A toy bank lifts coins of 16 to 30 mm and up to 10 g with this arm, from level to 51°, where they must slide off backwards; distances are from its pivot axis and the centreline. It straddles a body 80 mm wide whose front is 43.2 mm ahead, with a shelf 29 mm wide that stands out to 48.8 mm under the tray, its top 1 mm below the axis, and is driven at both ends by half-round couplings of 5.5 mm radius, 40.4 to 49.8 mm out, with sockets 6 mm wide, 6.2 fore and aft and 5.4 deep, open upwards 2.2 above the axis; a held arm puts 0.09 N m through them. Two link rings (bore about 6.4, 42.9 to 47.5 out) turn 27.5 ahead and 12.5 up, kept by caps with stems for 3.2 mm bores; the coin lies on two metal contacts with heads 7.2 × 1.1, shanks of 4 and a grip of 4.2 mm, each closed from below by a 9.5 mm cap over a 1 mm wire that must run hidden to the right-hand pivot. 100,000 a year.

The arm has to be light and hide wires, so it is a U of channels open below, 10.3 mm wide and 7.2 high with 1.4 mm walls. I mould it in ABS, drawn upright; two slides form the hollow link pins.

The tray's centre is 63.5 mm ahead, clear of the body; its deck passes 2.1 mm above the shelf. It is 31.3 mm wide inside for a 30 mm coin, and its rim is open toward the mouth. The contacts stand 10 mm apart, so that the 9.5 mm caps fit side by side. Their heads rise 0.3 mm above the deck from a 0.8 mm dish, and even the largest coin rests on them. The dish's edge slopes at 25°, which a coin still slides over at 51°.

Each hub has an H-shaped peg that fills its socket fore and aft and so carries the torque by its form. Crush ribs only keep it in. The right-hand channel has a closed top, which hides the wires. Three tabs to hold them, and a core for the underside of the link pin, would need four windows in it, about 7 mm wide and up to 14 long, that show the wires from above. So three dabs of hot-melt glue hold the wires, and the right-hand slide also forms the underside of its pin. On the left, where no wires run, a window lets the core reach under the pin.

The part in CadQuery (millimetres):

```python
"""Coin arm. About the middle of its axis, level."""

import math
import cadquery as cq

SIDES = (1, -1)
WALL, RIB, PLAY = 1.5, 1.3, 0.2
DRAFT = 0.6  # degrees, on ribs, bosses and pockets
GRIP = 0.03  # interference of push fits, besides their ribs or knurl
CRUSH, CRUSH_RIB = 0.12, 0.8  # how far a crush rib stands into its mate, and its section
LEAD_IN = 0.3
SINK = 0.5  # how far a feature starts inside the wall that carries it
BLEND = 0.6  # on edges that the hand meets
HALF = 40
COUPLING_X, COUPLING_TOP, HUB_R = (40.4, 49.8), 2.2, 5.5
PEG_X, PEG_W, PEG_L, HUB_RELIEF = (42.1, 48.1), 6.2, 5.4, 11
LEG_X, ARM_H, ARM_L, ARM_WALL, ARM_EDGE = (41, 51.3), 7.2, 68, 1.4, 0.7
BAR_W = LEG_X[1] - LEG_X[0]
BAND_W, BAND_H = 3, 0.6
LEG_BANDS = [14.2 + 10.4 * k for k in range(5)]
BAR_BANDS = [19 + 9.75 * k for k in range(3)]
LUG_WINDOW, WIRE_NOTCH = (20.2, 34), (5, 4)
TRAY_AT, TRAY_R, TRAY_REAR, TRAY_RIM, TRAY_DECK = 63.5, 17.2, 47.5, 1.5, 2.6
DISH_R, DISH_DEPTH, DISH_SLOPE, DISH_BLEND = 14.5, 0.8, 65, 2.5
EYELET_PITCH, EYELET_BOSS_D = 10, 6.6
LUG, LUG_R = (-27.5, 12.5), 4.5  # the link pin, from the arm's axis
LUG_FACE = LEG_X[0] + ARM_WALL + PLAY
EYELET_D = 4
EYELET_BORE = 3.2
EYELET_GRIP = 4.2
LINK_PIN_D = 6
LINK_PIN_X = 47.8


def lean(length, draft_angle=DRAFT):
    """How far a drafted face moves in over a length."""
    return abs(length) * math.tan(math.radians(draft_angle))


def polar(length, angle):
    return length * math.cos(math.radians(angle)), length * math.sin(math.radians(angle))


def rect(x0, x1, y0, y1, inset=0):
    """The corners of a rectangle."""
    (x0, x1), (y0, y1) = sorted((x0, x1)), sorted((y0, y1))
    x0, x1, y0, y1 = x0 + inset, x1 - inset, y0 + inset, y1 - inset
    return [(x0, y0), (x1, y0), (x1, y1), (x0, y1)]


def blend(*sections):
    """A flat-faced solid through (level, corners) pairs along z."""
    rings = [[cq.Vector(x, y, z) for x, y in corners] for z, corners in sections]
    sides = [[a[k - 1], a[k], b[k], b[k - 1]] for a, b in zip(rings, rings[1:]) for k in range(len(a))]
    faces = [cq.Face.makeFromWires(cq.Wire.makePolygon(ring, close=True)) for ring in (rings[0], *sides, rings[-1])]
    return cq.Workplane(obj=cq.Solid.makeSolid(cq.Shell.makeShell(faces)))


def block(x0, x1, y0, y1, start, end, draft_angle=DRAFT):
    """A block along z. It has its size at the start, and narrows toward the end by the draft."""
    return blend((start, rect(x0, x1, y0, y1)), (end, rect(x0, x1, y0, y1, lean(end - start, draft_angle))))


def cone(centre, r0, r1, axis, start, end):
    way = math.copysign(1, end - start)
    if axis == "x":
        point, direction = cq.Vector(start, *centre), cq.Vector(way, 0, 0)
    else:
        point, direction = cq.Vector(*centre, start), cq.Vector(0, 0, way)
    return cq.Workplane(obj=cq.Solid.makeCone(r0, r1, abs(end - start), point, direction))


def disc(centre, diameter, axis, start, end, draft_angle=DRAFT):
    """A round boss or pocket, drafted like a block."""
    return cone(centre, diameter / 2, diameter / 2 - lean(end - start, draft_angle), axis, start, end)


def arch(plane, radius, length, flare=0):
    """A round end with two straight sides that run for a length along the plane's x and open by the flare."""
    left, right = polar(radius, 90 + flare), polar(radius, -90 - flare)
    mouth = left[1] + (length - left[0]) * math.tan(math.radians(flare))
    return (
        cq.Workplane(plane)
        .moveTo(*left)
        .threePointArc((-radius, 0), right)
        .lineTo(length, -mouth)
        .lineTo(length, mouth)
        .close()
    )


def cap_socket(centre, mouth, end):
    """An eyelet's bore along x with a lead-in at its mouth, so that one cap fits both."""
    radius, step = EYELET_BORE / 2 + GRIP, math.copysign(LEAD_IN, end - mouth)
    lead_in = cone(centre, radius + LEAD_IN, radius, "x", mouth, mouth + step)
    return lead_in.union(cone(centre, radius, radius - lean(end - mouth), "x", mouth + step, end))


def cushion(x0, x1, y0, y1, z0, z1, edge):
    """A drafted block along z with its top edges broken."""
    inset = lean(z1 - z0)
    return blend(
        (z0, rect(x0, x1, y0, y1)),
        (z1 - edge, rect(x0, x1, y0, y1, inset)),
        (z1, rect(x0, x1, y0, y1, inset + edge)),
    )


ARM_TOP, ARM_BOTTOM = ARM_H / 2, -ARM_H / 2
DISH_Z = TRAY_DECK - DISH_DEPTH
TRAY_EYELETS = [(0, -TRAY_AT + side * EYELET_PITCH / 2) for side in SIDES]  # blue behind, red in front
CHANNEL_Y = BAR_W / 2 - ARM_L


def arm_frame(inset, end, top, radius=0):
    """The U of legs and cross bar."""
    x, y, gap = LEG_X[1] - inset, inset - ARM_L, LEG_X[0] + inset
    plan = cq.Sketch().polygon([(x, y), (x, end), (-x, end), (-x, y), (x, y)])
    if radius:
        plan = plan.vertices("<Y").fillet(radius)
    return (
        cq.Workplane("XY", origin=(0, 0, ARM_BOTTOM))
        .placeSketch(plan)
        .extrude(top - ARM_BOTTOM, taper=DRAFT)
        .cut(block(-gap, gap, BAR_W - ARM_L - inset, end + 1, ARM_BOTTOM, top, -DRAFT))
    )


def arm_hub(side):
    start, end = LEG_X[0] - SINK, LEG_X[1] + BAND_H + GRIP
    hub = (
        cq.Workplane("YZ", origin=(side * start, 0, 0))
        .circle(HUB_R)
        .extrude(side * (end - start))
        .faces(">X" if side > 0 else "<X")
        .edges()
        .fillet(BLEND + PLAY)
    )
    return hub.intersect(
        blend(
            *[
                (z, rect(side * (LEG_X[0] + 0.1 + slant), side * (LEG_X[1] + BAND_H - slant), -2 * HUB_R, 2 * HUB_R))
                for z, slant in ((-HUB_R - 1, 0.15), (0, 0), (HUB_R + 1, 0.15))
            ]
        )
    )


def arm_peg(side):
    """An H that fills its socket fore and aft over the whole depth, and so carries the torque by its form; two crush ribs only keep it in."""
    x, width, tip = side * sum(PEG_X) / 2, PEG_X[1] - PEG_X[0], COUPLING_TOP - PEG_L + LEAD_IN
    foot = PEG_W - 2 * lean(COUPLING_TOP - tip - LEAD_IN)
    rows = ((COUPLING_TOP, 0, PEG_W), (tip + LEAD_IN, PLAY, foot), (tip, PLAY + 2 * LEAD_IN, foot - 2 * LEAD_IN))
    peg = blend(
        *[(z, rect(x - (width - play) / 2, x + (width - play) / 2, -length / 2, length / 2)) for z, play, length in rows]
    )
    # sharp crush ribs, drawn as moulded
    reach = width / 2 + GRIP + CRUSH - CRUSH_RIB / math.sqrt(2)
    for way in SIDES:
        peg = peg.union(
            cq.Workplane("XY", origin=(x + way * reach, 0, COUPLING_TOP))
            .polygon(4, CRUSH_RIB * math.sqrt(2))
            .extrude(tip + SINK - COUPLING_TOP, taper=DRAFT)
        )
    return peg


def tray_arch(radius, length, level):
    """The tray's outline, open toward the mouth."""
    return arch(cq.Plane((0, -TRAY_AT, level), (0, 1, 0), (0, 0, 1)), radius, length)


tray, band_top = (0, -TRAY_AT), ARM_TOP + BAND_H
arm = arm_frame(0, -1, ARM_TOP, 1.5).faces(">Z").edges().chamfer(ARM_EDGE)
for side in SIDES:
    for y in LEG_BANDS:
        arm = arm.union(
            cushion(side * (LEG_X[0] + PLAY), side * (LEG_X[1] + BAND_H), -y - BAND_W / 2, -y + BAND_W / 2, ARM_BOTTOM, band_top, SINK)
        )
    for x in BAR_BANDS:
        arm = arm.union(
            cushion(side * x - BAND_W / 2, side * x + BAND_W / 2, -ARM_L - BAND_H, BAR_W - ARM_L + BAND_H, ARM_BOTTOM, band_top, SINK)
        )
    # hub: a hood and an end disc round the shaft's coupling, and a peg that enters it
    arm = arm.union(arm_hub(side))
    arm = arm.cut(block(side * HALF, side * (COUPLING_X[1] + LEAD_IN), -HUB_RELIEF, HUB_R + WALL, -HUB_R - 1, COUPLING_TOP))
    arm = arm.union(arm_peg(side))
    for way in SIDES:
        arm = arm.cut(
            block(
                side * (PEG_X[0] + WALL), side * (PEG_X[1] - WALL),
                way * RIB / 2, way * (PEG_W + PLAY) / 2,
                COUPLING_TOP - PEG_L, COUPLING_TOP + 1,
            )
        )

# tray: a rim open toward the mouth, a deck and a shallow dish
rim = tray_arch(TRAY_R, TRAY_AT - TRAY_REAR, ARM_BOTTOM).extrude(band_top - LEAD_IN - ARM_BOTTOM, taper=DRAFT)
rim = rim.union(tray_arch(TRAY_R - 0.1, TRAY_AT - TRAY_REAR - 0.1, band_top - LEAD_IN).extrude(LEAD_IN + 0.1, taper=40))
arm = arm.union(rim)
inner = (TRAY_R - TRAY_RIM, TRAY_AT - TRAY_REAR + 1)
arm = arm.cut(tray_arch(*inner, band_top + 1).extrude(TRAY_DECK - band_top - 1, taper=1))
arm = arm.cut(tray_arch(*inner, ARM_BOTTOM).extrude(TRAY_DECK - WALL - ARM_BOTTOM, taper=DRAFT))
arm = arm.union(disc(tray, 2 * DISH_R, "z", TRAY_DECK - WALL, DISH_Z - WALL, 45))
arm = arm.cut(disc(tray, 2 * DISH_R, "z", TRAY_DECK, DISH_Z, DISH_SLOPE))
arm = arm.edges("%CIRCLE").filter(lambda e: e.IsClosed() and e.Center().z > DISH_Z - 0.1).fillet(DISH_BLEND)
for eyelet in TRAY_EYELETS:
    arm = arm.union(disc(eyelet, EYELET_BOSS_D, "z", DISH_Z - WALL, DISH_Z - EYELET_GRIP, 1))
    arm = arm.cut(disc(eyelet, EYELET_D + PLAY / 2, "z", DISH_Z - EYELET_GRIP, DISH_Z, -DRAFT))

# the channel under legs and cross bar; on the right it opens into the tray, and three dabs of hot-melt glue hold the wires under its closed top
channel = arm_frame(ARM_WALL, -HUB_RELIEF - ARM_WALL, ARM_TOP - ARM_WALL)
channel = channel.cut(block(-TRAY_R - 0.1, TRAY_R + 0.1, -2 * ARM_L, 0, ARM_TOP, ARM_BOTTOM, 1))
arm = arm.cut(channel)
arm = arm.cut(
    block(
        TRAY_R - 1 - WIRE_NOTCH[0] / 2, TRAY_R - 1 + WIRE_NOTCH[0] / 2,
        CHANNEL_Y - WIRE_NOTCH[1] / 2, CHANNEL_Y + WIRE_NOTCH[1] / 2,
        ARM_BOTTOM, DISH_Z - WALL,
    )
)
# a window on the left, where no wires run, lets the mould's core reach under the link pin
arm = arm.cut(block(ARM_WALL + PLAY - LEG_X[1], -LUG_FACE, -LUG_WINDOW[1], -LUG_WINDOW[0], band_top + 1, 0, 0))
# lugs with hollow pins for the links; the right-hand slide also forms the underside of its pin
for side in SIDES:
    lug = arch(cq.Plane((side * HALF, *LUG), (0, 0, -1), (1, 0, 0)), LUG_R, LUG[1] - ARM_TOP + 1, 1).extrude(side * (LUG_FACE - HALF))
    lug = lug.intersect(block(side * LEG_X[0], side * LEG_X[1], -ARM_L, 0, ARM_BOTTOM, LUG[1] + 2 * LUG_R))
    arm = arm.union(lug)
    arm = arm.union(disc(LUG, LINK_PIN_D + 0.1, "x", side * LUG_FACE, side * LINK_PIN_X))
    arm = arm.cut(cap_socket(LUG, side * LINK_PIN_X, side * LEG_X[0]))

result = arm
```
